Countersunk M3 screws clamp a quadcopter's arms through a laminate deck only 2.5 mm thick, and their heads need a seat under it. Datum: screw axis on the deck's underside.

The screw is ISO 10642 M3, with a 90° head 6.72 mm across. The deck's hole is 3.2 mm. At 0.8 N m the screw pulls about 1300 N, which the laminate should feel over as wide an area as possible. The screws stand in pairs 8.7 mm apart, each with its own seat.

The ground is 7.5 mm below the deck, and the underside scrapes over gravel and branches, so nothing should catch. There are eight in each frame: 40,000 a year. They stay outdoors, wet at times.

At 40,000 a year a small round seat is made complete from bar on a lathe: drilled, countersunk and parted off. Aluminium 6061 is light and hard enough for the screw's cone, and anodising guards it from the wet.

The foot is 8.4 mm across, which leaves 0.3 mm between the two washers of a pair. It bears on 47 mm² of laminate, so 1300 N gives about 27 MPa.

The 90° countersink is 6.72 mm wide at the face, so the head lies flush. It is 1.76 mm deep, which fits into a thickness of 2 mm with a short 3.2 mm bore left between it and the deck. Outside, a 0.4 mm rim at the foot runs into a cone that narrows to 7.3 mm, so branches and stones slide off.

The model, in CadQuery:

```python
"""Cone washer. Its foot is at z = 0, on the deck's underside; z points down, away from the deck."""

import cadquery as cq

M3_CLEAR = 3.2
SUNK_D = 6.72  # ISO 10642 M3
WASHER_D, WASHER_TIP_D, WASHER_T, WASHER_RIM = 8.4, 7.3, 2, 0.4

washer = (
    cq.Workplane("XZ")
    .polyline([
        (M3_CLEAR / 2, 0), (WASHER_D / 2, 0), (WASHER_D / 2, WASHER_RIM), (WASHER_TIP_D / 2, WASHER_T), (SUNK_D / 2, WASHER_T),
        (M3_CLEAR / 2, WASHER_T - (SUNK_D - M3_CLEAR) / 2),
    ])
    .close()
    .revolve(360, (0, 0, 0), (0, 1, 0))
)

result = washer
```
